Between the left and right landing legs of a spraying drone runs a tie, one at the front and one at the rear. Take the drone's centre line as datum. The legs are 28 mm round, their axes 197 mm to each side at the tie's height, leaning 7.5° from square to it.

A split clamp on each leg reaches to 65 mm inward of the leg's axis and grips the tie. The clamps will be moulded to suit your section, which must be round and at most 22 mm across. The rear tie also carries a radar of about 0.6 kg on two similar clamps.

People will lift the aircraft by these ties: allow 500 N in the middle. A hard landing adds about 270 N of pull as the legs splay. Everything gets wet with pesticide. We build 60,000 a year.

Lifting by hand sets the size; the landing pull hardly counts. Between the clamps the bar spans 394 − 130 = 264 mm. Taken as simply supported, it sees 500 N × 264 mm / 4 = 33 N m.

A 20 mm tube with a 1.5 mm wall has a section modulus of 375 mm³, so the stress is 88 MPa. Aluminium 6061-T6 carries that with ease. The splaying pull adds 270 N / 87 mm² = 3 MPa.

The bar is 362 mm long, so each end stops 16 mm from the leg's axis. That just clears the leaning leg and leaves 49 mm in each clamp.

It is plain tube, sawn square, with no holes to weaken it, and powder-coated outside. The price of that is that friction alone holds it endways. Powder hardly enters a 17 mm bore, and pesticide can seep in through the split clamps, so the conversion coat under the powder must be dipped, not sprayed, to cover the inside too.

CAD program (build123d, mm):

```python
"""Crossbar."""

from math import cos, radians, sin, tan
from build123d import *

BOTH = (1, -1)
X, Y, Z = Vector(1, 0, 0), Vector(0, 1, 0), Vector(0, 0, 1)
ALONG_X = Plane.YZ
FRAME_SLOPE, FRAME_Y, FRAME_Z = 10, 32, 553.5
FRAME = Pos(0, FRAME_Y, FRAME_Z) * Rot(-FRAME_SLOPE, 0, 0)
CROSS_Y = {1: 295, -1: -310}  # keys: 1 front, -1 rear
CROSS_BOTTOM = -36
CROSS_SLOPE = 13.5
ARM_Y = 289
PIN_PITCH = {1: FRAME_SLOPE - CROSS_SLOPE, -1: 3}
LEG_WALL = 1.5
LEG_LEAN = 7.7
TRACK = 464
LEG_SOCKET = (8, 52)
HOOP = [(368, 128), (298, -18.9), (152, 112), (-190, 100), (-326, -12.6), (-392, 104)]  # corners: y, height in the hoop's plane
BAR_D = 20
BAR_Z = 258


def rect(x0, x1, y0, y1):
    return [(x0, y0), (x1, y0), (x1, y1), (x0, y1)]


def outline(points, r=0, grow=0, z=0):
    """A polygon with rounded corners, moved outward by grow. A third number in a point is its own radius."""
    corners = [Vector(p[0], p[1], z) for p in points]
    hand = 1 if sum(a.cross(b).Z for a, b in zip(corners, corners[1:] + corners[:1])) > 0 else -1
    runs = []
    for k, p in enumerate(corners):
        a, b = (p - corners[k - 1]).normalized(), (corners[(k + 1) % len(corners)] - p).normalized()
        p += (a + b).cross(Z) * (hand * grow / (1 + a.dot(b)))
        radius, half = points[k][2] if len(points[k]) > 2 else r, radians(a.get_angle(b)) / 2
        if radius:
            radius = max(radius + grow * (1 if a.cross(b).Z * hand > 0 else -1), 0.3)
            runs.append((p - a * radius * tan(half), p + (b - a).normalized() * radius * (1 / cos(half) - 1), p + b * radius * tan(half)))
        else:
            runs.append((p,))
    edges = []
    for k, run in enumerate(runs):
        edges += [Edge.make_line(runs[k - 1][-1], run[0])] + ([Edge.make_three_point_arc(*run)] if len(run) > 1 else [])
    return Wire(edges)


class Turned(BasePartObject):
    """A profile of (radius, height) revolved about the plane's normal."""

    def __init__(self, profile, on=Plane.XY, mode=Mode.ADD):
        super().__init__(on * Solid.revolve(Plane.XZ * Face(outline(profile)), 360, Axis.Z), mode=mode)


class Ring(Turned):
    def __init__(self, outside, inside, z0, z1, on=Plane.XY, mode=Mode.ADD):
        super().__init__(rect(inside / 2, outside / 2, z0, z1), on, mode)


def spot(place, *point):
    return (place * Pos(*point)).position


SKEW = tan(radians(CROSS_SLOPE))
CROSS = {1: Pos(spot(FRAME * Pos(0, ARM_Y, 0) * Rot(PIN_PITCH[1], 0, 0), 0, CROSS_Y[1] - ARM_Y, 0)), -1: Pos(spot(FRAME, 0, CROSS_Y[-1], 0))}
UNDER_CROSS = Pos(0, SKEW * CROSS_BOTTOM, CROSS_BOTTOM)
LEG_TOP = {end: (at := (CROSS[end] * UNDER_CROSS).position) + X * (TRACK / 2 - at.Z * tan(radians(LEG_LEAN))) for end in BOTH}


def hoop_place(side):
    lean = radians(LEG_LEAN)
    return Location(Plane((side * TRACK / 2, 0, 0), x_dir=Y, z_dir=(cos(lean), 0, side * sin(lean))))


def hoop_corners():
    front, rear = (spot(hoop_place(1).inverse(), LEG_TOP[end]) for end in BOTH)
    return [Vector(y, z) for y, z in ((front.X, front.Y - LEG_SOCKET[0]), (front.X, front.Y - 64), *HOOP, (rear.X, rear.Y - 64), (rear.X, rear.Y - LEG_SOCKET[0]))]


def tee_place(side, end):
    """Where the crossbar's axis meets the leg's: x outward, z up in their plane."""
    top, knee = (spot(hoop_place(side), hoop_corners()[k]) for k in ((1, 2) if end > 0 else (-2, -3)))
    up = top - knee
    return Location(Plane(knee + up * ((BAR_Z - knee.Z) / up.Z), x_dir=side * X, z_dir=(0, up.Y, up.Z)))


BAR_HALF = round(tee_place(1, 1).position.X - 16)

with BuildPart() as p:
    Ring(BAR_D, BAR_D - 2 * LEG_WALL, -BAR_HALF, BAR_HALF, on=ALONG_X)

result = p.part
```
